- This shaft turns a gear wheel's torque into thrust on a toothed rack.
- Datum: the outer face of the front bearing. Stations run along the shaft.
- Front bearing 698 (8 x 19 x 6) at 0 to 6 mm. Rear bearing 6900 (10 x 22 x 6) at 40.3 to 46.3 mm.
- The rack crosses at 18 mm. It has module 1 teeth at 20°, its pitch line 7.3 mm from the shaft's axis, and must move 44 mm a turn.
- A loose spacer fills 46.3 to 50.5 mm. The wheel, bore 9.5 mm, sits at 50.5 to 60.5 mm on a 3 x 3 x 10 key and goes on last, over the rear bearing's end.
- In a jam: 850 N at the rack, 6 N m, and 502 N across the shaft at the wheel.
- Greased, indoors.
- 6,000 a year.

Forty-four millimetres a turn at module 1 means 14 teeth. Their root is 12.1 mm across, so a separate pinion on a 10 mm shaft would have a wall of 1 mm. The pinion is therefore cut on the shaft, with a +0.3 shift against undercut. The blank is turned from 16MnCr5, hobbed, case-hardened and ground.

The teeth are 13 mm wide, more than the rack's. Behind them the shaft is 12 mm, just under the root, so the hob runs out freely and the rear bearing still gets a shoulder. The front shoulder is 10.4 mm.

The seats step down toward the rear: 10.004 mm for the bearing, 9.52 for the wheel. The bearing thus slides over the wheel's seat. Its own seat ends 0.2 mm short, so the spacer bears on the ring. In a jam the overhung wheel bends the shaft by 502 N x 12.2 mm at most. Even on the 9.7 mm grinding relief beside the bearing's shoulder that is only about 68 MPa.

The part in build123d (millimetres):

```python
"""Output shaft."""

import math
from build123d import *

RACK_CASE_L = 43.5
GEAR_CASE_X = RACK_CASE_L
PRESSURE_ANGLE, SHIFT, BACKLASH = 20, 0.3, 0.05
PINION_TEETH = 14
RACK_M = 1
RACK_X = 20.5
B698 = (8, 19, 6, 11.5)
B6900 = (10, 22, 6, 13.8)
BEARING_FIT = 0.004  # the journals are k5
OUT_SEAT_L = 5.5
SHAFT_D = 8
SHAFT_END = 0.4
JOURNAL_D, OUT_JOURNAL_D = SHAFT_D + BEARING_FIT, B6900[0] + BEARING_FIT
SHOULDER_D, OUT_SHOULDER_D, UNDERCUT_W, UNDERCUT = 10.4, 12, 0.8, 0.15  # shoulders for the inner rings; reliefs for the grinding wheel
RACK_PINION_W = 13
OUT_WHEEL_W = 10
OUT_FRONT_X, OUT_REAR_X, OUT_WHEEL_X, OUT_END_X = 2.5, GEAR_CASE_X + OUT_SEAT_L - 0.2 - B6900[2], 53, 65
OUT_STEP_X = OUT_REAR_X + B6900[2]
KEYED_BORE, KEY_W, KEY_L, KEY_SUNK = 9.5, 3, 10, 1.8  # DIN 6885
KEY_X = OUT_WHEEL_X + OUT_WHEEL_W / 2
WHEEL_PRESS = 0.02
WHEEL_SEAT_D = KEYED_BORE + WHEEL_PRESS  # the rear bearing passes over it freely


def polar(radius, degrees):
    return (radius * math.cos(math.radians(degrees)), radius * math.sin(math.radians(degrees)))


def turned(profile):
    """A body of revolution about Z from (radius, z) points."""
    with BuildPart() as body:
        with BuildSketch(Plane.XZ):
            Polygon(*profile, align=None)
        revolve(axis=Axis.Z)
    return body.part


def undercut(r, z):
    """The relief beside a shoulder, on a ground seat of radius r."""
    return turned([(r - UNDERCUT, z), (r + 0.1, z), (r + 0.1, z + UNDERCUT_W), (r - UNDERCUT, z + UNDERCUT_W)])


def tip_d(module, teeth, shift):
    return module * (teeth + 2 + 2 * shift)


def gear(module, teeth, shift, tip=None):
    """Involute spur gear with a tooth on +X."""
    angle = math.radians(PRESSURE_ANGLE)
    pitch = module * teeth / 2
    base, root, top = pitch * math.cos(angle), pitch - module * (1.25 - shift), (tip or tip_d(module, teeth, shift)) / 2
    at_base = (module * (math.pi / 2 + 2 * shift * math.tan(angle)) - BACKLASH) / (2 * pitch) + math.tan(angle) - angle

    def flank(r, middle, side):
        roll = math.acos(min(base / r, 1))
        return polar(r, middle + side * math.degrees(at_base - math.tan(roll) + roll))

    low = max(base, root + 0.4 * module)
    with BuildSketch() as outline:
        with BuildLine():
            for k in range(teeth):
                middle = 360 * k / teeth
                for side in (-1, 1):
                    ThreePointArc([flank(r, middle, side) for r in (low, 0.6 * low + 0.4 * top, top)])
                ThreePointArc(flank(top, middle, -1), polar(top, middle), flank(top, middle, 1))
                ThreePointArc(flank(low, middle, 1), polar(root, middle + 180 / teeth), flank(low, middle + 360 / teeth, -1))
        make_face()
    return outline.sketch


front, teeth, rear, step, end = (x - OUT_FRONT_X for x in (OUT_FRONT_X + B698[2], RACK_X - RACK_PINION_W / 2, OUT_REAR_X, OUT_STEP_X - 0.2, OUT_END_X))
r, journal, fit = JOURNAL_D / 2, OUT_JOURNAL_D / 2, WHEEL_SEAT_D / 2
with BuildPart() as shaft:
    add(turned([(0, 0), (r - SHAFT_END, 0), (r, SHAFT_END), (r, front), (SHOULDER_D / 2, front), (SHOULDER_D / 2, teeth), (OUT_SHOULDER_D / 2, teeth), (OUT_SHOULDER_D / 2, rear),
                (journal, rear), (journal, step - SHAFT_END), (fit, step), (fit, end - SHAFT_END), (fit - SHAFT_END, end), (0, end)]))
    extrude(Pos(0, 0, teeth) * gear(RACK_M, PINION_TEETH, SHIFT), amount=RACK_PINION_W)
    add([undercut(r, front - UNDERCUT_W), undercut(journal, rear), undercut(fit, step)], mode=Mode.SUBTRACT)
    with BuildSketch(Plane.YZ.offset(KEYED_BORE / 2 - KEY_SUNK)):  # seat of a DIN 6885 key
        with Locations((0, KEY_X - OUT_FRONT_X)):
            SlotOverall(KEY_L, KEY_W, rotation=90)
    extrude(amount=KEY_W, mode=Mode.SUBTRACT)

result = shaft.part
```
